A round basin under a lapping machine's plates catches alumina slurry, pH 8 to 10, and needs an outer wall. Its sheet floor is a disc of 778 diameter that falls 3° toward the drain. Heights count from the floor's upper face on the axis. A fixed collar of 756 outside diameter hangs down to 167 and must end inside the wall, the table's underside lies at 197, and a bowl of 732 diameter turns within. Four lugs carry the basin by this wall at a height of 34. A brush or hose must get in a quarter turn to either side of the drain, 51 up, through openings shut by standard plugs for 50 holes. The shop builds 60 machines a year.

The wall carries only the basin and its slurry, so 1.9 mm sheet is enough, and 304 stands the wet. A strip about 2,413 long is laser-cut, rolled to 770 outside and welded into a hoop; no tooling is needed for 60 a year.

The lower edge is cut to a wave, so that the rolled hoop meets the sloping floor all round while its top stays level. The wall is 204 high at the drain and 164 opposite. The floor reaches 4 beyond it, which leaves a ledge for the weld.

The top stands at 184. It overlaps the hanging collar by 17, with 5 between them, so water running down the collar lands inside, and it stays 13 below the table. Two holes of 50, opposite each other, take the plugs; they are cut in the flat strip.

The model, in build123d:

```python
"""Basin outer wall.

z = 0 is the floor's underside on the axis, 1.9 below the upper face from which the brief's heights count.
BASIN_Z, BASIN_TOP and BASIN_PORT_Z are heights over the ground on which the machine stands.
"""

from build123d import *

SHEET = 1.9
BASIN_Z = 789
BASIN_OUT = 385
BASIN_TOP = 975
BASIN_FALL = 3
BASIN_PORT_D = 50
BASIN_PORT_Z = 842
UP = (0, 0, 1)
DOWN = (0, 0, -1)
LEFT = (-1, 0, 0)
UNDER = (Align.CENTER, Align.CENTER, Align.MAX)


def disc(d, bore=0, z=0):
    return Pos(0, 0, z) * Face(Wire.make_circle(d / 2), [Wire.make_circle(bore / 2)] if bore else [])


def facing(point, way):
    """The place whose +z points against way: a screw placed so goes in along way."""
    return Plane(Vector(*point), z_dir=-Vector(*way)).location


def boss(places, d, long, way=UP, mode=Mode.ADD):
    with Locations(*[facing(p, way) for p in places]):
        Cylinder(d / 2, long, align=UNDER, mode=mode)


def drill(places, d, depth, way=DOWN):
    boss(places, d, depth, way, Mode.SUBTRACT)


BASIN_TILT = Rot(-BASIN_FALL, 0, 0)  # the drain lies toward +y
BASIN_BED = Plane(BASIN_TILT * Pos(0, 0, SHEET))


def basin_wall(r, top):
    """An upright hoop whose lower edge follows the sloping floor."""
    extrude(disc(2 * r, 2 * (r - SHEET), top - BASIN_Z), -r)
    split(bisect_by=BASIN_BED)


with BuildPart() as part:
    basin_wall(BASIN_OUT, BASIN_TOP)
    drill([(BASIN_OUT, 0, BASIN_PORT_Z - BASIN_Z)], BASIN_PORT_D, 2 * BASIN_OUT, LEFT)

result = part.part
```
